A toddler's toy set includes a small hammer, made of two identical pieces joined for good. Design that piece; at two per set we need 400,000 a year.

The hammer knocks 46 mm hollow balls through holes in a toy cube, which takes up to 30 N at the head, with the hand about 60 mm from the head's axis. Either end of the head may strike. The fist closes round anything from 10 to 25 mm thick.

The only neighbour is the other half, turned 180° about the handle's axis. The joint must stay shut when the hammer is chewed, pulled with 90 N or dropped from 850 mm. The finished hammer must not fit in a cylinder of 31.7 mm bore and 57 mm depth. It should be light, cheap and friendly to look at.

A solid hammer would be heavy and would sink as it cooled, so each half is a PP shell, 2 mm thick, injection moulded and parted through the axes of head and handle.

The barrel head is 57 mm long, with a 35 mm ring and a slightly domed face at each end. The handle is about 14 mm thick below the head and swells to nearly 21 mm, which helps it stay in the fist. With 30 N at the head, the section at the hand, 16.7 mm thick, sees 30 × 60 / 295 mm³ = 6 MPa. The whole hammer is 103 mm long, too long for the cylinder.

For two like halves to mate, the joint differs left from right: a lip 1.8 mm high on one side, a rebate 2 mm deep on the other. The lip's tip guides, and its root overlaps by 0.3 mm and melts over 0.7 mm as an ultrasonic shear weld.

Raised eyes and a shallow smile give each side a face.

The model, in FreeCAD:

```python
"""Hammer half. The half toward -y. Two of them, face to face, make the hammer."""

import math
import FreeCAD as App
import Part
from FreeCAD import Vector

SHEAR = 0.3
HEAD_L, HEAD_R, BARREL_L, GROOVE_R = 57, 16.5, 41, 15.7
RING_W, RING_R, FACE_R = 9.5, 17.5, 150
HANDLE_L, BUTT_R = 85, 11
NECK_R, NECK_FROM, NECK_TO = 7, 8, 36
EYE_X, EYE_R, EYE_H, EYE_RISE, PUPIL_R = 4.2, 6.5, 1.5, 34, 2.4
SMILE_R, SMILE_W, RELIEF = 6.5, 1.2, 0.4
HAMMER_T, REBATE, REBATE_H, LIP_H, HAMMER_MELT = 2, 1.1, 2, 1.8, 0.7

ORIGIN, X_AXIS, Z_AXIS = Vector(0, 0, 0), Vector(1, 0, 0), Vector(0, 0, 1)


def make_face(curves):
    """The face inside a closed chain of curves."""
    return Part.Face(Part.Wire([curve.toShape() for curve in curves]))


def hammer_body(inset):
    """The hammer's skin at that depth. The head's axis is x, and the handle hangs down."""
    # Barrel head, with a groove, a ring and a domed face at each end
    barrel, groove, ring = HEAD_R - inset, GROOVE_R - inset, RING_R - inset
    r, s = 3 - inset, 4 - inset  # corner radii of the barrel and the ring
    y = RING_R - 4  # all the corners' centres are at this height
    r_y, s_y = y + r * math.sqrt(0.75), y + s * math.sqrt(0.75)
    x0 = BARREL_L / 2 - 3
    x1 = x0 + math.sqrt(r**2 - (groove - y) ** 2)
    x3 = HEAD_L / 2 - RING_W + 4
    x2 = x3 - math.sqrt(s**2 - (groove - y) ** 2)
    dome_x, dome_r = HEAD_L / 2 - FACE_R, FACE_R - inset
    a = math.asin(y / (FACE_R - 4))
    x4 = dome_x + (FACE_R - 4) * math.cos(a)
    x5, y5 = dome_x + dome_r * math.cos(a), dome_r * math.sin(a)
    x6, y6 = dome_x + dome_r * math.cos(a / 2), dome_r * math.sin(a / 2)
    tip = HEAD_L / 2 - inset
    head = make_face([
        Part.Arc(Vector(-tip, 0), Vector(-x6, y6), Vector(-x5, y5)),
        Part.Arc(Vector(-x5, y5), Vector(-x4 - s / 2, s_y), Vector(-x4, ring)),
        Part.LineSegment(Vector(-x4, ring), Vector(-x3, ring)),
        Part.Arc(Vector(-x3, ring), Vector(-x3 + s / 2, s_y), Vector(-x2, groove)),
        Part.LineSegment(Vector(-x2, groove), Vector(-x1, groove)),
        Part.Arc(Vector(-x1, groove), Vector(-x0 - r / 2, r_y), Vector(-x0, barrel)),
        Part.LineSegment(Vector(-x0, barrel), Vector(x0, barrel)),
        Part.Arc(Vector(x0, barrel), Vector(x0 + r / 2, r_y), Vector(x1, groove)),
        Part.LineSegment(Vector(x1, groove), Vector(x2, groove)),
        Part.Arc(Vector(x2, groove), Vector(x3 - s / 2, s_y), Vector(x3, ring)),
        Part.LineSegment(Vector(x3, ring), Vector(x4, ring)),
        Part.Arc(Vector(x4, ring), Vector(x4 + s / 2, s_y), Vector(x5, y5)),
        Part.Arc(Vector(x5, y5), Vector(x6, y6), Vector(tip, 0)),
        Part.LineSegment(Vector(tip, 0), Vector(-tip, 0)),
    ]).revolve(ORIGIN, X_AXIS, 360)

    # Handle, which swells toward its rounded end
    neck, butt, bottom = NECK_R - inset, BUTT_R - inset, inset - HANDLE_L
    end_r = (butt**2 + 1) / 2
    end_centre = Vector(0, 0, bottom + end_r)
    side_z = -(NECK_FROM + NECK_TO) / 2
    side_x = (
        butt**2 + (bottom + 1 - side_z) ** 2 - neck**2 - (NECK_FROM + side_z) ** 2
    ) / (2 * (butt - neck))
    side_centre = Vector(side_x, 0, side_z)
    side_r = math.hypot(side_x - neck, NECK_FROM + side_z)

    # The corner between side and end is an arc tangent to both
    corner_r = 5 - inset
    to_end, to_side = end_r - corner_r, side_r + corner_r
    between = side_centre - end_centre
    d = between.Length
    turn = math.atan2(between.z, between.x) - math.acos(
        (to_end**2 + d**2 - to_side**2) / (2 * to_end * d)
    )
    end_dir = Vector(math.cos(turn), 0, math.sin(turn))
    corner = end_centre + end_dir * to_end
    side_dir = (side_centre - corner) * (1 / to_side)
    mid_dir = end_dir + side_dir
    mid_dir.normalize()
    side_point = corner + side_dir * corner_r
    end_point = end_centre + end_dir * end_r
    half_turn = (turn - math.pi / 2) / 2
    end_mid = end_centre + Vector(math.cos(half_turn), 0, math.sin(half_turn)) * end_r

    top, neck_top = Vector(0, 0, -NECK_FROM), Vector(neck, 0, -NECK_FROM)
    end = Vector(0, 0, bottom)
    handle = make_face([
        Part.LineSegment(end, top),
        Part.LineSegment(top, neck_top),
        Part.Arc(neck_top, Vector(neck, 0, -NECK_TO), side_point),
        Part.Arc(side_point, corner + mid_dir * corner_r, end_point),
        Part.Arc(end_point, end_mid, end),
    ]).revolve(ORIGIN, Z_AXIS, 360)

    # Only the seam between head and handle is a spline
    body = head.fuse(handle)
    seam = [edge for edge in body.Edges
            if not edge.Degenerated and isinstance(edge.Curve, Part.BSplineCurve)]
    return body.makeFillet(4 + inset, seam)


far_side = Part.makeBox(200, 50, 200, Vector(-100, 0, -100))


def prism(inset, height):
    """The hammer's section at that depth, extruded along y from the joint."""
    faces = hammer_body(inset).cut(far_side).Faces
    face = max(faces, key=lambda f: f.CenterOfMass.y)
    return face.extrude(Vector(0, height, 0))


half = hammer_body(0)

# Two oval eyes with pupils, and a smile. The hammer's far side has them too
eye_top, eye_bottom = Vector(0, 0, EYE_R + 1), Vector(0, 0, -EYE_R - 1)
oval = Part.Ellipse(eye_top, Vector(EYE_R, 0, 0), ORIGIN)
eye = make_face([
    Part.ArcOfEllipse(oval, 0, math.pi),
    Part.LineSegment(eye_bottom, eye_top),
]).revolve(ORIGIN, Z_AXIS, 360)
eye = eye.fuse(Part.makeSphere(PUPIL_R, Vector(0, PUPIL_R - EYE_R - RELIEF, 0)))
for x in (-EYE_X, EYE_X):
    half = half.fuse(
        eye.translated(Vector(x, EYE_R - EYE_H - HEAD_R, 0)).rotated(ORIGIN, X_AXIS, -EYE_RISE)
    )

outer, inner = SMILE_R + SMILE_W / 2, SMILE_R - SMILE_W / 2
c, s = math.cos(math.radians(5)), math.sin(math.radians(5))
outer_left, outer_right = [Vector(k * outer * c, 0, -1 - outer * s) for k in (-1, 1)]
inner_left, inner_right = [Vector(k * inner * c, 0, -1 - inner * s) for k in (-1, 1)]
tip_x, tip_z = SMILE_R * c + SMILE_W / 2 * s, -1 - SMILE_R * s + SMILE_W / 2 * c
smile = make_face([
    Part.Arc(outer_left, Vector(0, 0, -1 - outer), outer_right),
    Part.Arc(outer_right, Vector(tip_x, 0, tip_z), inner_right),
    Part.Arc(inner_right, Vector(0, 0, -1 - inner), inner_left),
    Part.Arc(inner_left, Vector(-tip_x, 0, tip_z), outer_left),
]).extrude(Vector(0, -HEAD_R - 1, 0))
smile = smile.cut(Part.makeCylinder(HEAD_R - RELIEF, HEAD_L, Vector(-HEAD_L / 2, 0, 0), X_AXIS))
half = half.cut(smile).cut(hammer_body(HAMMER_T)).cut(far_side)

# Shear joint: a rebate on one side of the handle, and on the other a lip, whose tip guides and whose root melts
left = Part.makeBox(50, 200, 200, Vector(-50, -100, -100))
rebate = prism(REBATE, -REBATE_H).common(left)
lip = (
    prism(REBATE, LIP_H)
    .fuse(prism(REBATE - SHEAR, HAMMER_MELT))
    .cut(prism(HAMMER_T, LIP_H))
    .cut(left.translated(Vector(0.2, 0, 0)))
)

result = half.cut(rebate).fuse(lip).removeSplitter()
Part.show(result)
```
